A round blade sits on its motor's shaft. Motor and blade slide together to set the slice; this part holds the motor and does the sliding. Datum: its front end, against a flat plate; distances run rearward.

- Motor: 57 mm in diameter, front face at 21 mm, with a 25 mm pilot 2 mm long. Four M4 screws on a 45 mm circle come through the plate into its face.
- A 15 mm hub turns round the shaft, as far back as 18 mm. A 15 × 26 × 7 mm seal at the front keeps fat out.
- The hub's set screw, 10.5 mm back, must be reachable from the side; that way is normally plugged.
- Fixed polymer bush: bore about 65.1 mm, from 21 to 61 mm. Travel is 6.5 mm forward and 3 mm back.
- Worst load: 98 N m of bending in a collision.
- 200 a year, near hot meat.

The part is a cup with a thick floor, turned from 6061-T6. Aluminium is light on a moving head and carries the motor's heat away. Where it slides, it is anodised, so that the polymer bush does not wear it.

The outside is 64.9 mm, which leaves about 0.2 mm of play in the bush. At 68 mm long, it still fills all but the last 1.5 mm of the bush at the forward end of its travel. The motor's pocket is 58 mm wide, so the wall is 3.45 mm. A bending moment of 98 N m on that tube's 9,700 mm³ is 10 MPa.

The 21 mm floor holds the seal in a 26 mm seat and the motor's pilot in a 25.05 mm bore. That bore, the motor's face and the outside are cut in one chucking, so the blade runs square to the sliding surface. Four 4.5 mm holes pass the screws, and a radial M5 thread lets the key in and takes the plug.

CAD program (CadQuery, mm):

```python
"""Knife case. Takes the motor by its pilot and face, seals its shaft, and slides in the polymer bush. z runs rearward; the front end, the brief's datum, is at z = 12."""

import cadquery as cq

CLEAR = {3: 3.4, 4: 4.5, 5: 5.5, 6: 6.6, 8: 9}

GUARD_PLATE_Z = (9, 12)
KNIFE_MOTOR_D = 57
KNIFE_MOTOR_Z = (33, 113)
KNIFE_PILOT = 25
KNIFE_SCREWS = cq.Workplane("XY", origin=(0, 0, GUARD_PLATE_Z[0])).polarArray(22.5, 45, 360, 4)  # through guard plate and case into the motor's face
CASE_D = 65
CASE_Z = (GUARD_PLATE_Z[1], 80)
KNIFE_SHAFT = 160  # the angle of its flat
CASE_PLUG = (CASE_D / 2, 0, 22.5)  # the key reaches the hub's set screw here, once turned to the flat


def turned(*profile):
    """A revolve about z, from (diameter, z) points."""
    return (
        cq.Workplane("XZ")
        .polyline([(d / 2, z) for d, z in profile])
        .close()
        .revolve(360, (0, 0, 0), (0, 1, 0))
    )


(z0, z1), d, face, cup, pilot = CASE_Z, CASE_D - 0.1, KNIFE_MOTOR_Z[0], KNIFE_MOTOR_D + 1, KNIFE_PILOT + 0.05
case = turned((27, z0), (d - 1, z0), (d, z0 + 0.5), (d, z1 - 2), (d - 2, z1), (cup, z1), (cup, face), (pilot, face), (pilot, z0 + 7), (26, z0 + 7), (26, z0 + 0.5))

screw_holes = KNIFE_SCREWS.circle(CLEAR[4] / 2).extrude(face - GUARD_PLATE_Z[0])
plug_hole = (
    cq.Workplane("YZ", origin=CASE_PLUG)
    .circle(5 / 2)
    .extrude(-((CASE_D - KNIFE_PILOT) / 2 + 1))
    .rotate((0, 0, 0), (0, 0, 1), KNIFE_SHAFT)
)

result = case.cut(screw_holes).cut(plug_hole)
```
